- Job: carries a rubber suction cup on a vacuum manifold and passes the air. 50,000 a year.
- Datum: the manifold's flat seat, heights toward the cup.
- Manifold: G1/8 female port to ISO 228-1, 7 mm of full thread, mouth up to 10.5 mm.
- A flat seal ring lies on the seat from 0 to 1.8 mm: 12.8 mm outside, 9.35 mm bore, able to stretch over the thread. It must stay on when the fitting is loose.
- The cup's foot, 13 mm across, rests at 7.3 mm. Its bore is 6.5 mm unstretched, up to 11.2 mm. Above is a 9.7 mm recess, straight to 11.9 mm, then narrowing at 35 degrees to the axis to 7 mm. The cup's floor is at 14.3 mm; nothing may stand above it.
- The cup goes on with one straight push and must stay on at 47 N.
- Tightened to 2 N m with a 13 mm spanner.
- Air passage 2.5 mm or wider. Damp, slightly oily air. Low mass and cost.

The fitting has to hold rubber at one end and a thread at the other, cheaply. I turn it from 13 mm hexagon brass bar, so the flats come with the bar, and nickel plate it against damp.

- Stem: 7 mm, which stretches the 6.5 mm neck by 8% and seals it. It is 4.2 mm long for a 3.9 mm neck, so the rubber snaps freely behind the head.
- Head: 9.5 mm, a ledge of 1.25 mm all round. Its 35 degree cone starts at 6.4 mm, smaller than the neck's bore, and ends 0.3 mm below the cup's floor.
- Groove: 9.1 mm by 2 mm behind the 9.73 mm shank, which keeps the 9.35 mm ring from falling off. The thread's root is deeper, at 8.57 mm, so the thread must be cut on 0.6 mm into the groove; if it runs out on the shank, the port can jam there before it squeezes the ring. A turned 12.8 mm collar gives the ring a flat face.
- Bore: 3 mm, opened to 5 mm for the first 10 mm. This saves 1.1 g and a deep small hole. It stops inside the hexagon, so the stem keeps a 2 mm wall.

The part in CadQuery (millimetres):

```python
"""Fitting. It stands thread down, the thread's tip at z = 0; the manifold's seat is at z = 4.7."""

from math import cos, radians, tan
import cadquery as cq

THREAD_D = 9.728  # G1/8 male, ISO 228-1
TIP_CHAMFER = 0.6  # to below the thread's root
TIP_CHAMFER_LENGTH = 0.3
SHANK_LENGTH = 6.5
GROOVE_D = 9.1  # centres the sealing ring and keeps it behind the thread
GROOVE_WIDTH = 2
COLLAR_D = 12.8  # turned face that the sealing ring bears on
COLLAR_HEIGHT = 0.3
HEX_FLATS = 13  # for a 13 mm spanner, ISO 272
HEX_TOP = 12
HEX_CHAMFER_ANGLE = 30
BORE_D = 3
BORE_CHAMFER = 0.3
INLET_D = 5  # the bore is opened out toward the port, which saves brass and halves the small drill's depth
INLET_DEPTH = 10
DRILL_ANGLE = 140  # of the step from inlet to bore
STEM_D = 7
STEM_LENGTH = 4.2
HEAD_D = 9.5  # the wetted neck goes over it with 30 N, and stays on to 68 N
HEAD_HEIGHT = 2.5
HEAD_LAND = 0.3
HEAD_EDGE = 0.15  # broken where the rubber bears on it
HEAD_ANGLE = 35  # lead-in cone, to the axis; its tip is smaller than the neck's bore
HEAD_TIP_D = HEAD_D - 2 * (HEAD_HEIGHT - HEAD_LAND) * tan(radians(HEAD_ANGLE))
GROOVE_BOTTOM = SHANK_LENGTH - GROOVE_WIDTH
HEX_BOTTOM = SHANK_LENGTH + COLLAR_HEIGHT
STEM_TOP = HEX_TOP + STEM_LENGTH
HEAD_TOP = STEM_TOP + HEAD_HEIGHT


def turned(*points):
    """Profile of (radius, z) points, revolved about the Z axis."""
    return cq.Workplane("XZ").polyline(points).close().revolve(360, (0, 0, 0), (0, 1, 0))


# Hexagon, its corners chamfered on the cup's side
drop = HEX_FLATS / 2 * tan(radians(HEX_CHAMFER_ANGLE))
fitting = (
    cq.Workplane("XY")
    .workplane(offset=HEX_BOTTOM)
    .polygon(6, HEX_FLATS / cos(radians(30)))
    .extrude(HEX_TOP - HEX_BOTTOM)
    .cut(turned((HEX_FLATS / 2, HEX_TOP), (HEX_FLATS, HEX_TOP - drop), (HEX_FLATS, HEX_TOP)))
)

# G1/8 shank, the sealing ring's groove and the collar
fitting = fitting.union(turned(
    (0, 0), (THREAD_D / 2 - TIP_CHAMFER, 0), (THREAD_D / 2, TIP_CHAMFER_LENGTH), (THREAD_D / 2, GROOVE_BOTTOM),
    (GROOVE_D / 2, GROOVE_BOTTOM), (GROOVE_D / 2, SHANK_LENGTH),
    (COLLAR_D / 2, SHANK_LENGTH), (COLLAR_D / 2, HEX_BOTTOM), (0, HEX_BOTTOM),
))

# Stem, and the head that the cup's neck snaps behind
fitting = fitting.union(turned(
    (0, HEX_TOP), (STEM_D / 2, HEX_TOP), (STEM_D / 2, STEM_TOP),
    (HEAD_D / 2 - HEAD_EDGE, STEM_TOP), (HEAD_D / 2, STEM_TOP + HEAD_EDGE),
    (HEAD_D / 2, STEM_TOP + HEAD_LAND), (HEAD_TIP_D / 2, HEAD_TOP), (0, HEAD_TOP),
))

# Vacuum passage
point = (INLET_D - BORE_D) / 2 / tan(radians(DRILL_ANGLE / 2))
fitting = fitting.cut(turned(
    (0, 0), (INLET_D / 2 + BORE_CHAMFER, 0), (INLET_D / 2, BORE_CHAMFER), (INLET_D / 2, INLET_DEPTH),
    (BORE_D / 2, INLET_DEPTH + point), (BORE_D / 2, HEAD_TOP - BORE_CHAMFER),
    (BORE_D / 2 + BORE_CHAMFER, HEAD_TOP), (0, HEAD_TOP),
))

result = fitting
```
